Inside the palm of a robotic hand, a 0.6 mm tendon under up to 56 N changes direction over wheels that run in pairs on one spacer. Each wheel goes round a ball bearing 7 mm across and 2 mm wide, whose middle lies 1.2 mm from the middle of the pair; the spacer ends 2.8 mm from that middle, at least 0.3 mm short of the palm's walls, and a guard wall stands at a 5.25 mm radius. The tendon may arrive up to 5° out of line, the inner ring must stay free, and 100 wheels are needed each year.

The wheel is a tyre for the bearing, so the bearing does the turning and the printed palm guides nothing. I turn it from brass C360.

The bore is 7.03 mm, a slip fit for retaining compound, with a 0.3 mm lead-in. A lip 0.3 mm thick with a 6.3 mm opening stops the outer ring and stays clear of the inner one. With the lips outward, each tyre ends at 1.2 + 1.3 = 2.5 mm, so the spacer meets the palm's walls first.

The outside diameter of 9.8 mm leaves 0.35 mm to the guard, less than the tendon's thickness, so a slack strand can't escape. The groove's radius is 0.75 mm, wider than the cord needs, because the tendon comes in at an angle. Its floor lies at 4.1 mm, which leaves nearly 0.6 mm of brass over the bearing.

The model, in CadQuery:

```python
"""Narrow sheave. The bearing's middle lies at z = 0 and the middle of the pair at z = -1.2; the lip faces +z, outward."""

import cadquery as cq

TENDON_D = 0.6  # braided UHMWPE, breaking load 500 N
PULLEY_BEARING = (3, 7, 2)  # 683, static rating 130 N; the two strands at 56 N load it with 112 N at most
SHEAVE_R, SHEAVE_D, SHEAVE_GROOVE_R = 4.4, 9.8, 0.75  # tendon radius, outside diameter
SHEAVE_BORE, SHEAVE_LEAD, SHEAVE_LIP = 7.03, 0.3, (6.3, 0.3)  # the lip stops the outer ring: bore, thickness


def turned(profile):
    """A round body about z from its half section (radius, z)."""
    return cq.Workplane("XZ").polyline(profile).close().revolve(360, (0, 0, 0), (0, 1, 0))


def groove(tendon_r, radius):
    """The ring that a round-bottomed groove takes out of a wheel."""
    return (
        cq.Workplane("XZ")
        .pushPoints([(tendon_r - TENDON_D / 2 + radius + 1, 0)])
        .slot2D(2 + 2 * radius, 2 * radius)
        .revolve(360, (0, 0, 0), (0, 1, 0))
    )


width = PULLEY_BEARING[2]

half, bore, rim, lip = width / 2, SHEAVE_BORE / 2, SHEAVE_D / 2, SHEAVE_LIP[0] / 2
top = half + SHEAVE_LIP[1]
tyre = turned(
    [(bore + SHEAVE_LEAD, -half), (rim, -half), (rim, top), (lip, top), (lip, half), (bore, half), (bore, SHEAVE_LEAD - half)]
).cut(groove(SHEAVE_R, SHEAVE_GROOVE_R))

result = tyre
```
